- Stops a long handwheel shaft on a fire monitor from whipping and bending when someone cranks it.
- The shaft is 12 mm in diameter and runs parallel to the flat side of an aluminium housing, with its centre 28 mm off that face.
- The free land on the face starts level with the shaft and runs 50 mm down from it. Along the shaft it is 25 mm long, from the plane where the support is wanted.
- A hand on the wheel can push the shaft sideways here with about 250 N. The shaft has bearings of its own elsewhere, and must not be forced out of line.
- Turned by a motor at 50 rpm whenever the monitor tilts, and by hand now and then, in the wet.
- 150 a year.

The shaft turns slowly, and is pushed against its support only while a hand is on the wheel, so a plain hole in a sheet bracket will do; a bearing here would fight the shaft's own.

The bracket is 3 mm 5052 sheet with one bend. Its plate stands square to the shaft, so the 250 N act in the plane of the sheet, where it is stiff. The 13 mm hole leaves 0.5 mm all round: the shaft runs free until it is pushed.

The bend turns a foot, 22 mm long, along the housing's face. It lies from 4 to 40 mm below the shaft, within the free land. Two M4 screws, 18 mm apart, hold it. Their 4.5 mm holes let the bracket be shifted 0.25 mm each way along the face, to line it up on the shaft before they are tightened. Off the face it can't be shifted: there only the 0.5 mm round the shaft takes up errors, and if the shaft rubs, the hole is filed out on that side.

The plate tapers from the foot to a 14 mm radius round the shaft.

The model, in FreeCAD:

```python
"""Steady. Screwed to the side of the housing, and lined up on the handwheel's shaft, which runs along Z through the origin. The housing's face lies at x = 28, and -Y is down."""

import math

import FreeCAD as App
import Part
from FreeCAD import Vector

GEAR_D = 130
GEAR_HALF = GEAR_D / 2
WORM_Z = 28
WORM_TIP_D = 12
TILT_Y = -65
STEADY_T, STEADY_FOOT, STEADY_SCREWS = 3, 22, [(-13, 14), (-31, 14)]
CLEAR = {3: 3.4, 4: 4.5, 5: 5.5, 6: 6.6, 8: 9, 10: 11}


def folded(start, reach, foot, t, r, y):
    """Section of a sheet of thickness t, bent up at inside radius r; its outer faces lie at z = 0 and x = reach."""
    cx, cz = reach - t - r, t + r
    s = math.sqrt(0.5)

    def at(x, z):
        return Vector(x, y, z)

    outer = Part.Arc(at(cx, 0), at(cx + (r + t) * s, cz - (r + t) * s), at(reach, cz))
    inner = Part.Arc(at(reach - t, cz), at(cx + r * s, cz - r * s), at(cx, t))
    return Part.Face(Part.Wire([
        Part.LineSegment(at(start, 0), at(cx, 0)).toShape(),
        outer.toShape(),
        Part.LineSegment(at(reach, cz), at(reach, foot)).toShape(),
        Part.LineSegment(at(reach, foot), at(reach - t, foot)).toShape(),
        Part.LineSegment(at(reach - t, foot), at(reach - t, cz)).toShape(),
        inner.toShape(),
        Part.LineSegment(at(cx, t), at(start, t)).toShape(),
        Part.LineSegment(at(start, t), at(start, 0)).toShape(),
    ]))


STEADY_BORE, STEADY_REACH = WORM_TIP_D + 1, WORM_Z - TILT_Y - GEAR_HALF

reach, low, high = STEADY_REACH, STEADY_SCREWS[1][0] - 9, STEADY_SCREWS[0][0] + 9
sheet = folded(-14, reach, STEADY_FOOT, STEADY_T, STEADY_T, low).extrude(Vector(0, -2 * low, 0))

# The round end's seam is turned into the arm
boss = Part.makeCylinder(14, STEADY_FOOT)
boss.rotate(Vector(0, 0, 0), Vector(0, 0, 1), -45)
corners = [(7, 12), (-11, -8), (reach - 12, low), (reach, low), (reach, high), (reach - 12, high), (7, 12)]
arm = Part.Face(Part.makePolygon([Vector(x, y, 0) for x, y in corners])).extrude(Vector(0, 0, STEADY_FOOT))
outline = boss.fuse(arm).removeSplitter()
outline = outline.cut(Part.makeCylinder(STEADY_BORE / 2, STEADY_FOOT))

steady = sheet.common(outline).removeSplitter()
for y, z in STEADY_SCREWS:
    steady = steady.cut(Part.makeCylinder(CLEAR[4] / 2, STEADY_T + 2, Vector(reach - STEADY_T - 1, y, z), Vector(1, 0, 0)))

result = steady
Part.show(result)
```
